A robot's thumb swings 90° across the palm, turned by this wheel, which a hardened worm drives at 20 to 1. The worm is single-start and right-hand, module 0.7, 25° pressure angle and 8.4 mm pitch diameter, and its axis passes 11.2 mm from the swing axis. Heights from the worm's axis: the thumb's carrier, with a round lug of 6.5 mm radius, has its underside at +4.5 mm and must turn with the wheel; the flange of a bearing bush, 8 mm across, lies at -4.1 mm; a 4 mm shaft runs through all of them. The drive gives 2.7 N m at peak, in grease but open to the room, and 200 wheels are needed a year.

The centre distance leaves a 14 mm pitch diameter, which is 20 teeth of module 0.7. At peak they carry 2.7 N m / 7 mm = 386 N. Against a hardened steel worm I choose phosphor bronze, turned from hard-drawn bar and hobbed. The rim has a throat that wraps the worm, 15.4 mm across at its middle and 16 mm at the edges, so contact is along lines rather than at a point. The toothed face is 6 mm wide.

A press fit on a 4 mm shaft is a poor way to pass the torque, so three 1.5 mm pins on a 3.45 mm radius tie the wheel to the carrier. Each takes 261 N. Their holes leave 1.9 mm of rim under the teeth.

Above the teeth a 12 mm hub fills the height to the carrier. Below them a small foot, 5.3 mm across, runs on the bush's flange.

The part in CadQuery (millimetres):

```python
"""Swing wheel."""

import math
import cadquery as cq

LEAD = 0.3  # the mouths of the pin holes are so much wider in diameter
DRIVE_PIN_D = 1.5
DRIVE_PIN_R = 3.45
DRIVE_PINS = (100, 220, 340)
MODULE, TEETH, WORM_PITCH_D, BACKLASH, PRESSURE_ANGLE = 0.7, 20, 8.4, 0.03, 25
WHEEL_R = 8
WORM_LEAD = math.pi * MODULE
HELIX = math.degrees(math.atan(MODULE / WORM_PITCH_D))
CENTRES = (MODULE * TEETH + WORM_PITCH_D) / 2
WHEEL_FACE = 4.8  # the width of the throat
SWING_WORM_Z = 56.7
SWING_FACE = 6
LOW_LUG = (61.2, 64.4)
SHAFT_D = 4
LEDGE = (47.6, 51.6)
SWING_FLANGE = 1


def polar(r, angle):
    return r * math.cos(math.radians(angle)), r * math.sin(math.radians(angle))


def tube(profile, d, lead=0.2):
    """Closes an outer profile round a bore with a lead-in at both ends."""
    z0, z1, r = profile[0][1], profile[-1][1], d / 2
    return [(r, z0 + lead), (r + lead, z0), *profile, (r + lead, z1), (r, z1 - lead)]


WHEEL_ROOT_R = MODULE * (TEETH / 2 - 1.25)
THROAT_R, HOB_R = WORM_PITCH_D / 2 - MODULE, CENTRES - WHEEL_ROOT_R  # the wheel's tips and roots follow these radii round the worm
SWING_FOOT, SWING_HEAD = LEDGE[1] + SWING_FLANGE - SWING_WORM_Z, LOW_LUG[0] - SWING_WORM_Z
SWING_PROFILE = [(2.65, SWING_FOOT), (2.65, -SWING_FACE / 2), (WHEEL_R, -SWING_FACE / 2), (WHEEL_R, SWING_FACE / 2), (6, SWING_FACE / 2), (6, SWING_HEAD)]


def throat(r, z):
    """How far a circle of radius r round the worm lies from the wheel's axis, z from the wheel's middle."""
    return CENTRES - math.sqrt(r ** 2 - z ** 2)


def tooth_section(z):
    """The wheel's outline at z: involutes that roll on the worm's section there."""
    pitch_r, worm_r = MODULE * TEETH / 2, WORM_PITCH_D / 2
    round_worm, shift = math.asin(z / worm_r), throat(worm_r, z) - pitch_r
    root, tip = throat(HOB_R, z), min(throat(THROAT_R, z), WHEEL_R)

    def flank(tooth, side, r):
        slope = math.tan(math.radians(PRESSURE_ANGLE)) * math.cos(round_worm) - side * math.tan(math.radians(HELIX)) * math.sin(round_worm)
        involute = lambda radius: math.tan(a := math.acos(min(pitch_r * math.cos(math.atan(slope)) / radius, 1))) - a
        half = (WORM_LEAD / 4 - BACKLASH / 2 + shift * slope) / pitch_r + involute(pitch_r) - involute(r)
        return cq.Vector(*polar(r, tooth * 360 / TEETH + math.degrees(round_worm / TEETH + side * half)), z)

    edges, radii = [], (root, (root + tip) / 2, tip)
    for k in range(TEETH):
        edges += [
            cq.Edge.makeThreePointArc(*(flank(k, -1, r) for r in radii)),
            cq.Edge.makeLine(flank(k, -1, tip), flank(k, 1, tip)),
            cq.Edge.makeThreePointArc(*(flank(k, 1, r) for r in radii[::-1])),
            cq.Edge.makeLine(flank(k, 1, root), flank(k + 1, -1, root)),
        ]
    return cq.Wire.assembleEdges(edges)


def toothed(face):
    """Throated teeth that wrap 70 degrees of the worm, centred on z = 0. On a wheel that is wider than the throat they run out at the worm's lead angle."""
    wires = [tooth_section(WHEEL_FACE * k / 10) for k in (-5, -4, -3, -1, 1, 3, 4, 5)]
    if more := (face - WHEEL_FACE) / 2:
        twist = math.degrees(more * math.tan(math.radians(HELIX)) / (MODULE * TEETH / 2))
        low = cq.Location(cq.Vector(0, 0, -more), cq.Vector(0, 0, 1), -twist)
        high = cq.Location(cq.Vector(0, 0, more), cq.Vector(0, 0, 1), twist)
        wires = [wires[0].moved(low), *wires, wires[-1].moved(high)]
    return cq.Workplane(obj=cq.Solid.makeLoft(wires, True))


def wheel_body(profile, d):
    """The turned blank with its rim left at the root of the teeth."""
    outline = tube([(min(r, WHEEL_ROOT_R - 0.05), z) for r, z in profile], d)
    return cq.Workplane("XZ").polyline(outline).close().revolve(360, (0, 0, 0), (0, 1, 0))


shaft = cq.Workplane("XZ").rect(SHAFT_D / 2, 40, centered=(False, True)).revolve(360, (0, 0, 0), (0, 1, 0))

wheel = (
    toothed(SWING_FACE)
    .union(wheel_body(SWING_PROFILE, SHAFT_D))
    .cut(shaft)
    .faces(">Z")
    .workplane(origin=(0, 0, SWING_HEAD))
    .pushPoints([polar(DRIVE_PIN_R, angle) for angle in DRIVE_PINS])
    .cskHole(DRIVE_PIN_D, DRIVE_PIN_D + LEAD, 90)
)

result = wheel
```
